In the flank of a guided vehicle's housing, a sunken bay must hold a removable panel, 464 x 156 mm and centred 440 mm above the floor, with charging contacts, a battery switch and a radio antenna that stands 49 mm out from the bay's back and may not pass the flank. The housing's 2 mm outer wall is open over 480 mm from 350 mm above the floor upward, and its roof, underside at 523 mm, is notched to suit. Behind the panel its devices reach 203 mm either side of the middle, between 385 and 493 mm high, and fitters need to get at fuses and terminals there. The panel has six M5 screws, at 0 and ±222 mm, 372 and 508 mm high; yearly need is 40.

The antenna sets the depth: it stands out 49 mm, so the bay's back lies 50 mm behind the flank.

The bay is a tray folded from one 2 mm DC01 blank, with a back, two sides and a floor, open to the front and the top. It is 480 mm wide inside and its floor is level with the wall's opening at 350 mm. The sides and floor come forward 48 mm, so they end against the inside of the 2 mm wall and are welded there.

A 410 x 116 mm window in the back passes the panel's devices and gives access to the parts behind. It leaves a rim under the panel on all sides. Six 6.4 mm holes in that rim take press-in M5 nuts, because the sheet alone is too thin to thread and nobody could hold loose nuts behind it.

The model, in OpenSCAD:

```openscad
// Charging recess.

$fn = 96;
eps = 0.01;

CLINCH_HOLE = 6.4;  // M5
SKIN = 2;
HEIGHT = 525;
RECESS_L = 480;
RECESS_DEPTH = 50;
RECESS_FLOOR = 350;
// the panel, which unscrews, and the window behind it
SERVICE_L = 464;
SERVICE_H = 156;
SERVICE_Z = 440;
SERVICE_RIM = 10;
WINDOW_L = 410;
WINDOW_H = 116;
CHARGER_Z = 458;

function unit(v) = v / norm(v);

// One face of a sheet with square bends that all turn the same way, w outside its middle line.
function face(points, r, w) =
    let (n = len(points))
    concat(
        [points[0] - w * unit(points[2] - points[1])],
        [for (i = [1 : n - 2])
            let (d1 = unit(points[i] - points[i - 1]),
                 d2 = unit(points[i + 1] - points[i]),
                 c = points[i] + r * (d2 - d1))
            for (a = [0 : 360 / $fn : 90])
                c + (r + w) * (sin(a) * d1 - cos(a) * d2)],
        [points[n - 1] + w * unit(points[n - 2] - points[n - 3])]
    );

// The section of a bent sheet, from the corners of its middle line; the inside radius is one thickness.
module folded(points, t) {
    r = t + t / 2;
    inner = face(points, r, -t / 2);
    polygon(concat(
        face(points, r, t / 2),
        [for (i = [len(inner) - 1 : -1 : 0]) inner[i]]
    ));
}

SERVICE_SCREWS = [
    for (k = [-1, 0, 1], s = [-1, 1])
        [k * (SERVICE_L / 2 - SERVICE_RIM),
         SERVICE_Z - CHARGER_Z + s * (SERVICE_H / 2 - SERVICE_RIM)]
];

x = (RECESS_L + SKIN) / 2;
rim = RECESS_DEPTH - SKIN;
top = HEIGHT - SKIN;

sides = [[-x, rim], [-x, -SKIN / 2], [x, -SKIN / 2], [x, rim]];
floor_line = [[-SKIN / 2, top], [-SKIN / 2, RECESS_FLOOR - SKIN / 2], [rim, RECESS_FLOOR - SKIN / 2]];

difference() {
    union() {
        translate([0, 0, RECESS_FLOOR + SKIN])
            linear_extrude(top - RECESS_FLOOR - SKIN)
                folded(sides, SKIN);
        rotate([90, 0, 90])
            linear_extrude(RECESS_L - 2 * SKIN, center = true)
                folded(floor_line, SKIN);
    }
    // the way to the fuses, the terminals and the leads of the service panel
    translate([0, eps, 0])
        rotate([90, 0, 0])
            linear_extrude(SKIN + 2 * eps) {
                translate([0, SERVICE_Z])
                    offset(r = 8)
                        square([WINDOW_L - 16, WINDOW_H - 16], center = true);
                for (s = SERVICE_SCREWS)
                    translate([s[0], CHARGER_Z + s[1]])
                        circle(d = CLINCH_HOLE);
            }
}
```
